An oil tank on a small boat is open at the top, in the middle of its cover. When the boat pitches, the oil must not surge up through that opening; a wall at each end of it has to prevent this. Heights are from the underside of the tank.

- The cover is 3 mm polypropylene, its underside at 41 mm. The wall is fixed to it, across the boat.
- The tank is 1.5 mm polypropylene, so its floor is at 1.5 mm. It is 269 mm wide inside at the cover and 263 mm at a height of 7 mm, with rounded lower corners.
- 1.5 kg of light oil stands about 23 mm deep.
- Oil must still level out between the tank's three spaces, and drain fully when poured.
- Cover and walls go into the tank as one piece.
- Quantity: 10 a year.

Cover and tank are polypropylene, so the wall is too: it can then be hot-air welded to the cover. It is a plain rectangle, 256 x 34 mm, laser-cut from the cover's own 3 mm sheet.

The height is a compromise. The lower edge hangs at 7 mm, so it reaches about 17 mm into the oil and breaks a surge. Below it a 5.5 mm gap lets the oil level out and drain.

The width leaves 3.5 mm to each wall at the bottom and 6.5 mm at the top. The cover therefore drops in without catching on the tapered sides, and the baffle stays off most of the rounded corners.

Strength is ample. A 30 mm difference in oil level pushes with about 1 N, which hardly loads a weld 256 mm long.

The model, in CadQuery:

```python
"""Tank baffle. Hangs from the cover at each end of the inlet; the oil levels under it. Drawn flat, y up"""

import cadquery as cq

TANK = (312, 288, 41)
COVER_T = 3
BAFFLE = (256, 34)

result = (
    cq.Workplane("XY")
    .center(0, TANK[2] - BAFFLE[1] / 2)
    .rect(*BAFFLE)
    .extrude(COVER_T)
)
```
